A toy's propeller turns on a screw whose head a child should neither see nor reach. Design the cap over it. Heights are from the hub's front face, on the shaft's axis.

- Hub: 11 mm across, with a recess 9.4 mm wide and 0.5 deep.
- Two arc slots in the recess's floor, between 7.2 and 9.4 mm diameter and 4.3 deep. A web 5.2 wide between them, from blade to blade, stays solid.
- Screw head: 7 mm across. It stands up to 3 mm above the face and doesn't turn with the hub, so it must not rub.
- Load: 50 N straight on the tip, and knocks from the side when the toy falls on its nose.
- The cap may be destroyed to change the propeller.
- No sharp point. Five a year.

A side knock would peel off a cap that is only glued on its rim. So I give it two tangs that go down into the hub's slots, where a knock loads the glue in shear. They are 0.8 mm thick and reach 4 mm below a short spigot. Inner and outer faces together give about 115 mm² of glue. They stop short of the web with 0.15 mm play a side, and 0.3 mm is left under them for glue.

With tangs, spigot and a curved outside in one small piece, sintered PA12 is the simple way, and it is tough enough for the knocks.

The inside is 7.6 mm wide and 3.5 mm deep, so the head keeps 0.3 mm round it and 0.5 mm above it. Outside, an arc of 15 mm radius runs from the 11 mm hub to a blunt 1 mm tip, 11 mm out. A straight push goes through the rim into the hub and not into the tangs.

The part in build123d (millimetres):

```python
"""Spinner. Covers the screw's head, which is greased first. Its two tangs are glued into the hub. To change the propeller, the cap is sawn off at the hub's face."""

from build123d import *

PRINT_FIT = 0.15  # a side, where a printed piece mates
BORE_LEAD_IN = 0.3
PROP_D, PROP_HUB = 88, 11
BLADE = [(4, 2.6), (20, 3.8), (PROP_D / 2, 1.4)]  # radius, half chord
SPINNER_L, SPINNER_OGIVE, SPINNER_TIP = 11, 15, 1
SPINNER_SEAM = 0.4
SPIGOT_D, SPIGOT_L, HEAD_ROOM = 9.2, 0.5, (7.6, 3.5)  # of the spinner
TANG_L = 4
HUB_WEB = 2 * BLADE[0][1]  # stays solid from blade to blade


def tang_plan(outside, bore, web):
    """Two arcs of a ring, one on each side of the blades."""
    with BuildSketch() as plan:
        Circle(outside / 2)
        Circle(bore / 2, mode=Mode.SUBTRACT)
        Rectangle(outside, web, mode=Mode.SUBTRACT)
    return plan.sketch


bore, depth = HEAD_ROOM
with BuildPart() as spinner:
    with BuildSketch(Plane.XZ):
        with BuildLine():
            RadiusArc((PROP_HUB / 2, SPINNER_SEAM), (SPINNER_TIP / 2, SPINNER_L), -SPINNER_OGIVE)
            Polyline((SPINNER_TIP / 2, SPINNER_L), (0, SPINNER_L), (0, depth), (bore / 2, depth), (bore / 2, -SPIGOT_L), (SPIGOT_D / 2, -SPIGOT_L), (SPIGOT_D / 2, 0),
                     (PROP_HUB / 2 - SPINNER_SEAM, 0), (PROP_HUB / 2, SPINNER_SEAM))
        make_face()
    revolve(axis=Axis.Z)
    with BuildSketch(Plane.XY.offset(-SPIGOT_L)):  # tangs
        add(tang_plan(SPIGOT_D, bore, HUB_WEB + 2 * PRINT_FIT))
    extrude(amount=-TANG_L)
    chamfer(spinner.edges().filter_by(GeomType.CIRCLE).group_by(Axis.Z)[0].group_by(SortBy.RADIUS)[-1], BORE_LEAD_IN)

result = spinner.part
```
